A 75 g battery pack slides into a drone from the tail, and a latch under its floor must hold it, let a fingertip free it and draw it out, and keep the pack from going in upside down. The pack's floor is at z 16.1 (mm above ground; y forward, x from the centreline), ends at y -46.9 and has two pegs, 1.9 across and 1.5 long, at x ±3, y -15.5; its top has at most 1 mm of room under the bay's roof, and 0.35 mm under two ribs that run along it. The wall to catch on has its front face at y -36.9 and its top at z 11.9, in a gap 12.8 wide that runs forward to y -11. It sits against lithium cells, so it must resist flame; 100,000 a year.

A springy tongue does it all in one piece. I mould it in flame-retardant PC-ABS, 12 mm wide and 1.8 mm thick. A foot 7 mm long sits on the pegs, and from there the tongue runs 30 mm aft, drooping by 3.5°. The pegs are loose in their holes and only place the foot; ultrasound welds it to the pack's floor, before the cells go in. A flat top would spread the ultrasound too thinly to melt a sure seam, and nothing else holds the foot. So two ridges run across it, 10 mm long, 0.8 wide and 0.4 high, one ahead of the holes and one behind. They melt into the seam, and the foot comes down flat on the floor.

The barb reaches 1 mm below the wall's top and stands 0.2 mm ahead of its face, with a sloping front so that it rides over as the pack goes in. The roof's ribs let the pack rise by 0.35 mm at most, so the barb keeps 0.6 mm of grip. About 4 N near the tip lifts it clear. The pack's floor ends 27.9 mm from the tongue's root, where the gap is 2.7 mm, so the floor stops the tongue at 1.5 × 1.8 × 2.7 / 27.9² = 0.9% strain, and a strong thumb can't break it.

A hook 4.5 mm deep at the tip lets the same finger draw the pack out, and two ridges show where to press. The foot is 2.8 mm high. With the pack upside down it meets the roof, which leaves only 1 mm.

The part in FreeCAD (millimetres):

```python
"""Battery latch. 4 N on the pad free the barb; then the pack's own floor stops the tongue, at 1% strain, and the same fingertip draws the pack out by the hook.
Upside down, the foot meets the bay's roof 30 mm before the contacts could touch."""

import math

import FreeCAD as App
import Part
from FreeCAD import Vector

DRAFT = 1.0
BAY_Z = 16.1
PACK_Z = (BAY_Z, 39.2)
LATCH_HALF, LATCH_T, LATCH_FOOT, LATCH_Y, LATCH_GAP, LATCH_DROOP = 6, 1.8, 7, (-49.3, -19), 1, 3.5  # a tongue under the pack's floor
LATCH_CATCH = -36.7
LATCH_BARB = 1.3
LATCH_HOOK = 4.5
LATCH_PEGS = [(3, -15.5)]
LATCH_PEG_D = 2


def slope(angle):
    return math.tan(math.radians(angle))


def around(x, y, w, h):
    return x - w / 2, x + w / 2, y - h / 2, y + h / 2


def outline(rect, z, inset=0.0, r=0):
    """A closed wire round the rectangle (x0, x1, y0, y1) at height z, moved inward by inset."""
    x0, x1, y0, y1 = rect
    x0, x1, y0, y1 = x0 + inset, x1 - inset, y0 + inset, y1 - inset
    if not r:
        return Part.makePolygon([Vector(x0, y0, z), Vector(x1, y0, z), Vector(x1, y1, z), Vector(x0, y1, z), Vector(x0, y0, z)])
    r -= inset
    centres = [(x0 + r, y0 + r, 180), (x1 - r, y0 + r, 270), (x1 - r, y1 - r, 0), (x0 + r, y1 - r, 90)]
    arcs = [Part.makeCircle(r, Vector(x, y, z), Vector(0, 0, 1), a, a + 90) for x, y, a in centres]
    edges = []
    for arc, following in zip(arcs, arcs[1:] + arcs[:1]):
        edges += [arc, Part.makeLine(arc.valueAt(arc.LastParameter), following.valueAt(following.FirstParameter))]
    return Part.Wire(edges)


def drafted(rect, z0, z1, draft=DRAFT, at=None, r=0):
    """A prism that narrows from z0 to z1; the outline holds at the height at (z0 if left out)."""
    rate = slope(draft) * (1 if z1 > z0 else -1)
    held = z0 if at is None else at
    return Part.makeLoft([outline(rect, z, (z - held) * rate, r) for z in (z0, z1)], True, True)


def tongue(y, depth=0.0):
    """The point of the latch's tongue at y, depth under its top face."""
    return y, PACK_Z[0] - LATCH_GAP - (LATCH_Y[1] - y) * slope(LATCH_DROOP) - depth


(tip, root), top = LATCH_Y, PACK_Z[0]
toe, sole, barb = root + LATCH_FOOT, tongue(root, LATCH_T)[1], tongue(LATCH_CATCH, LATCH_T + LATCH_BARB)[1]

profile = [(toe, top), (root, top), (root, top - LATCH_GAP + 0.4), tongue(root - 0.5), tongue(tip), tongue(tip, LATCH_T), tongue(LATCH_CATCH, LATCH_T), (LATCH_CATCH, barb),
           (LATCH_CATCH + 0.8, barb), tongue(LATCH_CATCH + 3.6, LATCH_T), (root, sole), (toe - 0.8, sole), (toe, sole + 0.8)]
points = [Vector(-LATCH_HALF, y, z) for y, z in profile]
latch = Part.Face(Part.makePolygon(points + points[:1])).extrude(Vector(2 * LATCH_HALF, 0, 0))

# upright edges at the tip
corners = [e for e in latch.Edges if abs(e.CenterOfMass.y - tip) < 0.01 and abs(e.CenterOfMass.x) > LATCH_HALF - 0.01]
latch = latch.makeFillet(3, corners)

# hook, rounded at its lower end
hook_end = tongue(tip, LATCH_T + LATCH_HOOK)[1]
hook = drafted((1.5 - LATCH_HALF, LATCH_HALF - 1.5, tip + 0.4, tip + LATCH_T + 0.4), tongue(tip, 1)[1], hook_end, 2 * DRAFT, r=0.8)
latch = latch.fuse(hook).removeSplitter()
latch = latch.makeFillet(0.4, [e for e in latch.Edges if e.CenterOfMass.z < hook_end + 0.01])

for y in (tip + 5, tip + 7.5):  # ridges on the pad
    ridge = drafted(around(0, y, 2 * LATCH_HALF - 2, 1.6), tongue(y, 1)[1], tongue(y, LATCH_T + 0.4)[1], 15)
    latch = latch.fuse(ridge).removeSplitter()

for x, y in LATCH_PEGS:
    for side in (1, -1):
        height = top - sole
        peg = Part.makeCone(LATCH_PEG_D / 2 + height * slope(DRAFT), LATCH_PEG_D / 2, height, Vector(side * x, y, top), Vector(0, 0, -1))
        latch = latch.cut(peg)

for y in (root + 1.2, toe - 1.2):  # ridges that melt as the foot is welded to the pack's floor
    ridge = drafted(around(0, y, 10, 0.8), top - 0.4, top + 0.4, 40, at=top)
    latch = latch.fuse(ridge).removeSplitter()

result = latch
Part.show(result)
```
